An oven door turns on two of these, put in from outside, above and below. Measured from the bracket's face toward the door: the bracket reaches 4 mm outward, and its Ø8 bush runs from 4.5 mm outward to 1 mm inward. The door's sheet lies from 2 to 3.5 mm, with a Ø9 hole. At the lower bracket a shim washer with a Ø8.1 hole fills the gap from 1 to 2 mm. Behind the sheet a steel block with a reamed Ø8 hole reaches to 11.5 mm, where the wall of a tube laps 1.5 mm over the hole's edge. An M4 set screw enters the block from the side at 7.5 mm. The pin must stay fixed in the door, turn in the bush and come out for service. Pushing the open door against its stop loads it sideways with up to 780 N. There are 9 mm of room below the lower bracket, down to the bench; above the upper one the way is free. 2,400 a year.

The side load bends the pin between bush and block, over 5.25 mm from the bush's middle. At Ø7.96 that gives 780 × 5.25 / 49.5 = 83 MPa, so free-cutting steel is strong enough and turns quickly from bar.

The shank is 16.5 long and stops against the tube's wall. That leaves the head 1 mm clear of the bracket and 0.5 mm clear of the bush, so it never rubs, and it can be gripped to pull the pin out. The lower pin needs 20.5 mm below its bracket to come out, and the bench leaves only 9. For that the oven's front must first be drawn over the bench's edge, with all its feet still on the bench. The head is Ø11 × 3.5, with a rounded rim.

A groove 4 wide and Ø7 at its root takes the set screw at the middle of the block. The screw holds the pin both ways, and any burr it raises stays below the journal, so the pin still draws out. Even with the full bending moment the groove would see only about 120 MPa. Chrome plating gives the bush a hard, clean surface.

The part in CadQuery (millimetres):

```python
"""Hinge pin. Goes through the bracket's bush until it meets the tube's wall; a set screw in its groove keeps it in the door's block.
z = 0 is the head's underside, 5 mm outward from the bracket's face toward the door; z points outward."""

import cadquery as cq

DOOR_T = 1.5
HINGE_T = 4
BLOCK_T = 8
HINGE_BUSH, BUSH_LIP, DOOR_SHIM = (8, 10, 5.5, 15), 1, (8.1, 14, 1)  # bore, outside, length and flange; DIN 988
HINGE_GAP = BUSH_LIP + DOOR_SHIM[2]
PIN_HEAD, PIN_HEAD_H, PIN_LIFT = 11, 3.5, 1
PIN_D, PIN_GROOVE = HINGE_BUSH[0], (7, 4)
PIN_L = PIN_LIFT + HINGE_T + HINGE_GAP + DOOR_T + BLOCK_T


def half_section(*points):
    """Radius and height of a round piece's corners, to revolve about z."""
    return cq.Workplane("XZ").polyline(points).close()


r, root = PIN_D / 2 - 0.02, PIN_GROOVE[0] / 2
low, high = ((BLOCK_T + side * PIN_GROOVE[1]) / 2 - PIN_L for side in (-1, 1))
pin = (
    half_section((0, -PIN_L), (r - 0.5, -PIN_L), (r, 0.5 - PIN_L), (r, low), (root, low), (root, high), (r, high), (r, 0),
                 (PIN_HEAD / 2, 0), (PIN_HEAD / 2, PIN_HEAD_H), (0, PIN_HEAD_H))
    .revolve(360, (0, 0, 0), (0, 1, 0))
    .faces(">Z").edges("%CIRCLE").fillet(1.5)
)

result = pin
```
